Opposite its road wheel, a robot's output shaft needs an inboard end that runs in the gear housing and turns a counting disc. Taking z inboard from the housing's joint, a 2.5 mm steel rod with a knurled end comes in along the axis and stops at z = 8.15; an idler gear on that rod turns up to z = 1.5; the housing wall, with a 5.8 mm hole, lies at z = 7.5 to 8.7; and the disc stops at z = 11.7 on the common 5.4 mm shaft end with flats 3.7 apart, which finishes at z = 17.8. Someone leaning on the road wheel puts 28 N on this bearing; the shaft turns at 197 rpm in grease, and the yearly need is 40,000.

The disc takes hardly any torque, so this end mainly has to bear 28 N in a thin wall and stay on its rod. Over a 5.6 mm journal and 1.2 mm of wall that is 4.2 MPa, and acetal runs well there with grease. It is injection-moulded.

The rod's seat is 2.48 mm, a light press that the knurl makes fast, and 6.5 mm deep. It reaches into the bearing wall, to within 0.55 mm of its outer face, so steel backs about half of the journal. The hub starts at z = 1.65, which leaves the idler 0.15 mm.

A 7.6 mm collar, 1.4 thick, stops 0.15 mm inside the wall and keeps the shaft from pulling out. The round part runs on to z = 11.7 and makes the disc's shoulder. From there the flats have 6.1 mm. The seat continues as a 1.6 mm bore to the tip, so one pin cores the whole length.

The model, in build123d:

```python
"""Inner shaft."""

from math import radians, tan
from build123d import *

UP = (Align.CENTER, Align.CENTER, Align.MIN)
DOWN = (Align.CENTER, Align.CENTER, Align.MAX)
DRAFT, LEAD_IN = 0.6, 0.3
CASE_WALL = 1.2
BASE_DEPTH, COVER_DEPTH = 8.7, 10.1
JOURNAL_D = 5.6
END_PLAY = 0.15
FIRST_Z = -0.7
HUB_D = 4.4
HUB_L = 0.8
ROD_D = 2.5
ROD_SEAT = 6.5
LIGHT = 0.02
ROD_FROM = FIRST_Z - HUB_L - END_PLAY
SHAFT_D, SHAFT_FLATS, SHAFT_SPAN, SHAFT_EDGE = 5.4, 3.7, 37, 0.5
DISC_SHOULDER = 3
SHAFT_HOLE, COLLAR_D, COLLAR_T = 1.6, 7.6, 1.4
SHAFT_OUT = (SHAFT_SPAN - BASE_DEPTH - COVER_DEPTH) / 2


def flatted(diameter, flats, rotation=0):
    """A circle with two flats, which face along x unless it is turned."""
    with BuildSketch() as section:
        Circle(diameter / 2)
        Rectangle(flats, diameter + 1, rotation=rotation, mode=Mode.INTERSECT)
    return section.sketch


def turned(points, radius=0):
    """A closed (r, z) outline to revolve about z; radius rounds its corners."""
    with BuildSketch(Plane.XZ) as section:
        with BuildLine():
            FilletPolyline(*points, radius=radius, close=True) if radius else Polyline(*points, close=True)
        make_face()
    return section.sketch


def drafted_pin(diameter, z_tip, z_root):
    """A drafted core pin or boss, of that diameter at its tip."""
    with BuildPart() as pin:
        revolve(turned([(0, z_tip), (diameter / 2, z_tip), (diameter / 2 + abs(z_root - z_tip) * tan(radians(DRAFT)), z_root), (0, z_root)]))
    return pin.part


def mouth(part):
    """The edges of the bore in a part's lowest face."""
    return part.faces().sort_by(Axis.Z)[0].inner_wires()[0].edges()


def shaft_flats(shoulder_z, length, size=(SHAFT_D, SHAFT_FLATS)):
    """The flatted end of a TT gear motor's shaft, or a socket for it, from its shoulder along +z."""
    with BuildPart() as flats:
        with BuildSketch(Plane.XY.offset(shoulder_z)) as section:
            add(flatted(*size, 90))
            fillet(section.vertices(), SHAFT_EDGE)
        extrude(amount=length, taper=DRAFT)
    return flats.part


def shaft_end(wall_at, shoulder, inner_end, rod_end):
    """A hub, a collar, the journal in the case wall and the flatted end, along +z; it is bored from the rod's end to the tip."""
    tip, thrust = wall_at + SHAFT_OUT, wall_at - CASE_WALL - END_PLAY
    with BuildPart() as end:
        with Locations((0, 0, inner_end)):
            Cone(HUB_D / 2 - 0.1, HUB_D / 2, thrust - inner_end, align=UP)
        with Locations((0, 0, thrust)):
            Cylinder(COLLAR_D / 2, COLLAR_T, align=DOWN)
        with BuildSketch(Plane.XY.offset(thrust)):
            Circle(JOURNAL_D / 2)
        extrude(amount=wall_at + shoulder - thrust, taper=DRAFT)
        add(shaft_flats(wall_at + shoulder, SHAFT_OUT - shoulder))
        chamfer(end.edges().group_by(Axis.Z)[-1], LEAD_IN)
        add(drafted_pin(SHAFT_HOLE, tip, rod_end), mode=Mode.SUBTRACT)
    return end.part


with BuildPart() as shaft:
    add(shaft_end(BASE_DEPTH, DISC_SHOULDER, -ROD_FROM, ROD_SEAT - ROD_FROM))
    with Locations((0, 0, -ROD_FROM)):
        Cylinder((ROD_D - LIGHT) / 2, ROD_SEAT, align=UP, mode=Mode.SUBTRACT)
    chamfer(mouth(shaft.part), LEAD_IN / 2)

result = shaft.part
```
